This duct carries a hand dryer's upright motor and leads its air down to a heater. Origin: motor axis at the upper rim; x sideways, y to the rear, depths down.

- Motor: rear face at 70.6, with a 20 mm boss; body up to 58 × 50 mm; brush holders 104 mm across x, 12 mm wide, centred at 49.6.
- Rubber pad under it: 36 × 36 × 6 mm, to be squeezed 0.6 mm. Total thrust 225 N.
- Upper housing: spigot 97.4 × 85.4 mm, with side lobes to 131.4 × 19.4; screws at x ±57, y ±24.
- Support tabs: 3 mm below the rim, M4 at x ±59, y 38.
- Outlet: socket 99 × 87 mm, floor at 102; its ears, at 79, are screwed on at x ±62, y 0.
- Coil at 300 °C, 70 mm wide, from 90 down.
- Room: 47.8 mm in front, 48.7 behind.
- Two motor and two heater leads must leave.
- 10,000 a year.

Depth is short: 96.5 mm in all. The rim flange is 93 mm deep and the tub inside it 102 × 90 mm. It is moulded in flame-retardant nylon with 30% glass, with 2 mm walls and 1° of draft.

The brush holders are wider than the tub, so a pocket stands out on each side, 69 mm deep. Under each pocket a boss takes an outlet screw, and the flange beside them spreads to 129 mm for the tabs and upper screws.

The motor seat is a square cup, 36.4 mm inside, between two beams 2.5 mm thick and 18 mm high. Air passes on both sides. With 225 N and the motor's weight on an 83 mm span, each beam sees about 16 MPa, modest for a load that never goes away.

Notches in the rim and foot let the leads out, at the price of a small leak. The coil's sides stay 12 mm from the wall. I expect the moving air to keep the nylon cool, but that needs a temperature test.

The model, in FreeCAD:

```python
"""Lower housing."""

import FreeCAD as App
import Part
from FreeCAD import Vector
from math import radians, tan

TAB_HOLE_Y = -14
SHELF_X = 59
WALL = 2
DRAFT = 1
FLANGE = 3
AXIS_Y = -52
JOINT_Z = 90
RIM_Z = 192
TUB_W, TUB_D, TUB_R, POCKET_W, POCKET_D, POCKET_H = 102, 90, 10, 136, 24, 69
TUB_H = RIM_Z - JOINT_Z
TUB_FOOT = -TUB_H * tan(radians(DRAFT))
CASE_SCREWS = [(x, y) for x in (-57, 57) for y in (-24, 24)]
SPIDER_Z = 114
ARM_T = 2.5
ARM_H = 18
PAD_W = 36
PILOT = {3.5: 3, 4.2: 3.6}  # for thread-forming screws in glass-filled plastic
TAIL_D = 20
LEAD_W, LEAD_H, HEATER_LEAD_Y = 5, 2.5, -31.5
EAR_Z = 110
EAR_X = 62
UP = Vector(0, 0, 1)


def rounded(width, depth, radius, z):
    """Rectangle with rounded corners."""
    x, y = width / 2 - radius, depth / 2 - radius
    arcs = [
        Part.makeCircle(radius, Vector(cx, cy, z), UP, start, start + 90)
        for cx, cy, start in ((x, y, 0), (-x, y, 90), (-x, -y, 180), (x, -y, 270))
    ]
    edges = []
    for arc, following in zip(arcs, arcs[1:] + arcs[:1]):
        end = arc.valueAt(arc.LastParameter)
        edges += [arc, Part.makeLine(end, following.valueAt(following.FirstParameter))]
    return Part.Wire(edges)


def plate(plan):
    """Flange with its top at the rim."""
    return Part.Face(rounded(*plan, -FLANGE)).extrude(Vector(0, 0, FLANGE))


def drafted(plan, z, height, taper):
    """Rounded block from z, narrowing by the taper angle."""
    width, depth, radius = plan
    inset = abs(height) * tan(radians(taper))
    start = rounded(width, depth, radius, z)
    end = rounded(width - 2 * inset, depth - 2 * inset, radius - inset, z + height)
    return Part.makeLoft([start, end], True, True)


def pegs(points, radius, z, height, taper):
    """Round pegs from z, narrowing by the taper angle."""
    end = radius - abs(height) * tan(radians(taper))
    return [
        Part.makeCone(radius, end, abs(height), Vector(x, y, z), Vector(0, 0, height))
        for x, y in points
    ]


def pilots(points, screw, z, depth):
    """Cored holes for thread-forming screws, from their mouths at z."""
    return pegs(points, PILOT[screw] / 2 + 0.05, z, depth, 0.6)


def tub(grow):
    """Plan of the air duct round the motor."""
    return TUB_W + 2 * grow, TUB_D + 2 * grow, TUB_R + grow


def pocket(grow):
    """Plan of the pockets for the brush holders."""
    return POCKET_W + 2 * grow, POCKET_D + 2 * grow, 5 + grow


def bar(bottom, top, y1, y2):
    """Bar along y as high as the beams, given its half widths."""
    z1, z2 = spider, spider + ARM_H
    section = Part.makePolygon(
        [
            Vector(-bottom, y1, z1),
            Vector(bottom, y1, z1),
            Vector(top, y1, z2),
            Vector(-top, y1, z2),
            Vector(-bottom, y1, z1),
        ]
    )
    return Part.Face(section).extrude(Vector(0, y2 - y1, 0))


spider, ear, seat = SPIDER_Z - RIM_Z, EAR_Z + FLANGE - RIM_Z, PAD_W + 0.4
ears = [(-EAR_X, 0), (EAR_X, 0)]

housing = plate((2 * SHELF_X + 11, TUB_D + 3, 5)).multiFuse(
    [
        plate(pocket(1.5)),
        drafted(tub(0), 0, -TUB_H, DRAFT),
        drafted(pocket(0), 0, -POCKET_H, DRAFT),
    ]
)
housing = (
    housing.cut(drafted(tub(-WALL), 0, spider, DRAFT))
    .cut(drafted(pocket(-WALL), 0, WALL - POCKET_H, DRAFT))
    .cut(drafted(tub(TUB_FOOT - WALL), -TUB_H, TUB_H + spider, DRAFT / 2))
)

# motor seat between two beams
inner, outer = seat / 2, seat / 2 + ARM_T
lean = ARM_H * tan(radians(DRAFT))
beams = bar(outer, outer - lean, -(TUB_D - 5) / 2, (TUB_D - 5) / 2)

# gap between the beams at one end, its inside corners rounded by the draft
slope = Part.makePolygon(
    [
        Vector(-inner, outer, spider),
        Vector(-inner, outer, spider + ARM_H),
        Vector(-inner, outer - lean, spider + ARM_H),
        Vector(-inner, outer, spider),
    ]
)
corner = Part.makeCone(0, lean, ARM_H, Vector(0, 0, 0), UP, 90)
gap = [
    bar(inner, inner + lean, outer, TUB_D / 2),
    Part.Face(slope).extrude(Vector(2 * inner, 0, 0)),
    corner.rotated(Vector(0, 0, 0), UP, 270).translated(Vector(inner, outer, spider)),
    corner.rotated(Vector(0, 0, 0), UP, 180).translated(Vector(-inner, outer, spider)),
]
for angle in (0, 180):
    for piece in gap:
        beams = beams.cut(piece.rotated(Vector(0, 0, 0), UP, angle))

housing = (
    housing.fuse(beams)
    .cut(drafted((seat, seat, 3), spider + WALL, ARM_H - WALL, -DRAFT))
    .cut(Part.makeCylinder(TAIL_D / 2 + 2, WALL, Vector(0, 0, spider)))
)

housing = (
    housing.multiFuse(pegs(ears, 4.2, ear, -ear - POCKET_H, -DRAFT))
    .cut(pilots(ears, 4.2, ear, -ear - POCKET_H))
    .multiFuse(pegs(CASE_SCREWS, 3.7, -FLANGE, -8, DRAFT))
    .cut(pilots(CASE_SCREWS, 3.5, 0, -FLANGE - 8))
    .cut(
        [
            Part.makeCylinder(4.5 / 2, FLANGE, Vector(x, TAB_HOLE_Y - AXIS_Y, -FLANGE))
            for x in (-SHELF_X, SHELF_X)
        ]
    )
)

# ways out for the motor and heater leads
motor_lead = Part.makeBox(
    10, LEAD_W, FLANGE, Vector(POCKET_W / 2 - 5, -LEAD_W / 2, -FLANGE)
)
heater_lead = Part.makeBox(
    12, LEAD_W, LEAD_H, Vector(TUB_W / 2 - 6, HEATER_LEAD_Y - LEAD_W / 2, -TUB_H)
)
result = housing.cut(motor_lead).cut(heater_lead).removeSplitter()
Part.show(result)
```
